The lid of a sheet steel electrical box is held shut by one M6 bolt at its front end. Design the piece inside the box that receives this bolt and stops the lid at the right height, since that height sets how far the lid's foam seal is squeezed.

Take the inner face of the front wall as datum, at mid-width, with heights from the lid's outer face. The bolt's axis is 13.8 mm from the wall. A plastic sleeve round the bolt, 16.5 mm across, comes up with the lid and must land on a flat face at height 11 mm. The wall offers two fixing points, 30 mm either side of the middle at height 26 mm.

Other parts leave room up to height 39 mm and 40 mm from the wall. Drawing the lid shut can pull on the bolt with 150 N. The inside is dry, at 40 °C ambient. We build 4,000 boxes a year.

A threaded point and a stop face at a fixed height from a thin wall: a plain angle does both. It is laser cut from 2.5 mm galvanised steel and folded once, with no tool to pay for.

The lower leg lies with its underside at 11 mm, where the sleeve lands. It is 25 mm deep and has an 8.7 mm hole for an M6 clinch nut, 13.8 mm from the wall. The nut's 11 mm body then sits on flat metal, 3.3 mm clear of the bend.

The angle is 76 mm wide. At 150 N the leg sees at most 150 x 13.8 / (76 x 2.5² / 6) = 26 MPa, so the stop height hardly moves.

The upright leg reaches to 34 mm and takes two 4 mm rivets at height 26 mm. They sit above the loaded leg, so the pull presses the lower end of the bracket against the wall. Free corners are rounded 4 mm.

The model, in FreeCAD:

```python
"""Lid bracket."""

import FreeCAD as App
import Part
from FreeCAD import Vector

SHEET = 1.2
PLATE = 2.5
BOLT_Y = 15
BRACKET_Z = 11
RIVET_HOLE = 4.1
CLINCH_M6 = 8.7
BRACKET_RIVETS = [(-30, 26), (30, 26)]

# L section, extruded along x
section = Part.makePolygon([
    Vector(-38, 0, BRACKET_Z),
    Vector(-38, BOLT_Y + 10, BRACKET_Z),
    Vector(-38, BOLT_Y + 10, BRACKET_Z + PLATE),
    Vector(-38, PLATE, BRACKET_Z + PLATE),
    Vector(-38, PLATE, 34),
    Vector(-38, 0, 34),
    Vector(-38, 0, BRACKET_Z),
])
bracket = Part.Face(section).extrude(Vector(76, 0, 0))

# Bend, inside radius PLATE
inside = Vector(0, PLATE, BRACKET_Z + PLATE)
outside = Vector(0, 0, BRACKET_Z)
bracket = bracket.makeFillet(PLATE, [e for e in bracket.Edges if e.CenterOfMass.sub(inside).Length < 1e-4])
bracket = bracket.makeFillet(2 * PLATE, [e for e in bracket.Edges if e.CenterOfMass.sub(outside).Length < 1e-4])

# Free corners of both flanges
bracket = bracket.makeFillet(4, [e for e in bracket.Edges if abs(e.Length - PLATE) < 1e-4])

for x, z in BRACKET_RIVETS:
    bracket = bracket.cut(Part.makeCylinder(RIVET_HOLE / 2, PLATE + 2, Vector(x, -1, z), Vector(0, 1, 0)))
bracket = bracket.cut(Part.makeCylinder(CLINCH_M6 / 2, PLATE + 2, Vector(0, BOLT_Y - SHEET, BRACKET_Z - 1)))

result = bracket
Part.show(result)
```
